In each bay of a switchgear unit, earthing the cables drives an upright rod down, and its foot swings a catch off the cable cover. Heights are in mm above the foot in its raised position.

- Foot: presses on the catch's tongue; 12 of travel, 20 N.
- Cam: a 4 mm pin at 449, pointing forward, follows its groove.
- Indicator: an M4 stud at 392, also pointing forward.
- One bay of three adds a collar, held by a 3 mm cross pin at 257, at right angles to the others. The same rod should serve all bays. The collar locks the hinged fuse cover until that bay is earthed: a pull on this cover bears forward on the rod at 250 to 253, up to 1 kN as on the cable cover's catch.
- Guides: one centred at 412, and a hole in a shelf at 18 to 20; both can be bored to suit.
- Room: a cam's rim at 456 above; a plate 6 behind the axis.
- Indoors, greased; 1,800 a year.

In two bays of three the rod only pushes 20 N, so there the cross holes decide its thickness, not the load. At 8 mm diameter a 4 mm hole leaves 2 mm of steel on each side; a 6 mm rod would leave 1 mm. An 8 mm rod also keeps 2 mm clear of the plate behind it. Between its guides it would bear about 2.7 kN before buckling, far more than it has to push.

In the bay with the collar the rod alone is too weak. A pull of 1 kN on the locked fuse cover would bend it between its guides, 393 mm apart, with 95 N m, or 1,900 MPa; the steel yields at about 440 MPa, so at some 230 N, and the cover could be forced open on live fuses. That bay therefore needs a fixed stop just above the collar, which is asked of the gas tank's designer: a hook of steel 3 mm thick and 15 mm wide, its foot welded to the tank's front wall, 104 mm behind the rod's axis. It reaches round the rod's right side at 274 to 277 mm and stands 0.2 mm in front of it; its left side is open, so that the rod can still be put in from the front. The same pull then bends the rod with 14 N m, or 270 MPa. The rod has no hole there, and slides freely past the hook.

It is 455 mm long and ends 1 mm below the cam's rim. The holes for the follower pin and the stud run front to back, at 449 and 392 mm. The 3 mm hole for the collar's pin runs crosswise at 257 mm. Every rod gets it, which costs one drilling and saves a second part number.

Free-cutting steel bar is cut off, chamfered 0.3 mm at both ends on the lathe and cross-drilled; the stud's hole is tapped M4. Zinc plating keeps it sliding freely.

CAD program (build123d, mm):

```python
"""Cover rod."""

import math
from build123d import *

SHAFT_Z = 1085
CAM_R = 35
CAM_LIFT = 12
ROD_D = 8
FOLLOWER_R = 42
FOLLOWER_D = 4
PEG_Z = 986
FINGER_Z = 585
TONGUE_TIP = 3
ROD_FOOT = FINGER_Z + CAM_LIFT / 2 + TONGUE_TIP
HASP_Z = 844
COLLAR_PIN = 10


def outline(*points):
    """A face through (u, v) or (u, v, corner radius)."""
    if sum(a[0] * b[1] - a[1] * b[0] for a, b in zip(points, points[1:] + points[:1])) < 0:
        points = points[::-1]
    corners = []
    for before, here, after in zip(points[-1:] + points[:-1], points, points[1:] + points[:1]):
        corner, radius = Vector(*here[:2]), here[2] if len(here) > 2 else 0
        if not radius:
            corners.append([corner])
            continue
        back, on = (Vector(*before[:2]) - corner).normalized(), (Vector(*after[:2]) - corner).normalized()
        half = math.radians(back.get_angle(on)) / 2
        leg, rise = radius / math.tan(half), radius / math.sin(half) - radius
        corners.append([corner + back * leg, corner + (back + on).normalized() * rise, corner + on * leg])
    edges = []
    for here, after in zip(corners, corners[1:] + corners[:1]):
        if len(here) > 1:
            edges.append(Edge.make_three_point_arc(*here))
        if (after[0] - here[-1]).length > 1e-6:
            edges.append(Edge.make_line(here[-1], after[0]))
    return Face(Wire(edges))


def discs(d, centres=((0, 0),)):
    return [Face(Wire.make_circle(d / 2, Plane((u, v, 0)))) for u, v in centres]


def laid(plane, way, sketches):
    faces = [plane * face for sketch in sketches for face in (sketch if isinstance(sketch, list) else [sketch])]
    return [face if face.normal_at().dot(Vector(way)) > 0 else -face for face in faces]


def front(y, *sketches):
    """Sketches in x and z, to be extruded toward +y."""
    return laid(Plane.XZ.offset(-y), (0, 1, 0), sketches)


def side(x, *sketches):
    """Sketches in y and z, to be extruded toward +x."""
    return laid(Plane.YZ.offset(x), (1, 0, 0), sketches)


def profile(*points):
    """Half a section in radius and z, to be revolved about z."""
    return Plane.XZ * outline(*points)


def steps(start, *lands, bore=0):
    """The profile of a stepped shaft: each land is a diameter and the z at which it ends."""
    points, z = [(bore / 2, start)], start
    for d, end in lands:
        points += [(d / 2, z), (d / 2, end)]
        z = end
    return profile(*points, (bore / 2, z))


def rims(builder, *circles):
    """The round edges about z, each named by its diameter and height."""
    return [edge for edge in builder.edges().filter_by(GeomType.CIRCLE) for d, z in circles
            if abs(2 * edge.radius - d) + (edge.arc_center - Vector(0, 0, z)).length < 0.005]


ROD_PEG, ROD_PIN = PEG_Z - ROD_FOOT, HASP_Z - 3 + COLLAR_PIN - ROD_FOOT
PEG_TAP = (4, 14)
COLLAR_PIN_D = 3
ROD_FOLLOWER = SHAFT_Z - FOLLOWER_R - ROD_FOOT

top = SHAFT_Z - CAM_R - 1 - ROD_FOOT
with BuildPart() as rod:
    revolve(steps(0, (ROD_D, top)))
    chamfer(rims(rod, (ROD_D, 0), (ROD_D, top)), 0.3)
    extrude(front(0, discs(PEG_TAP[0], [(0, ROD_PEG)]), discs(FOLLOWER_D, [(0, ROD_FOLLOWER)])), ROD_D, both=True, mode=Mode.SUBTRACT)
    extrude(side(0, discs(COLLAR_PIN_D, [(0, ROD_PIN)])), ROD_D, both=True, mode=Mode.SUBTRACT)

result = rod.part
```
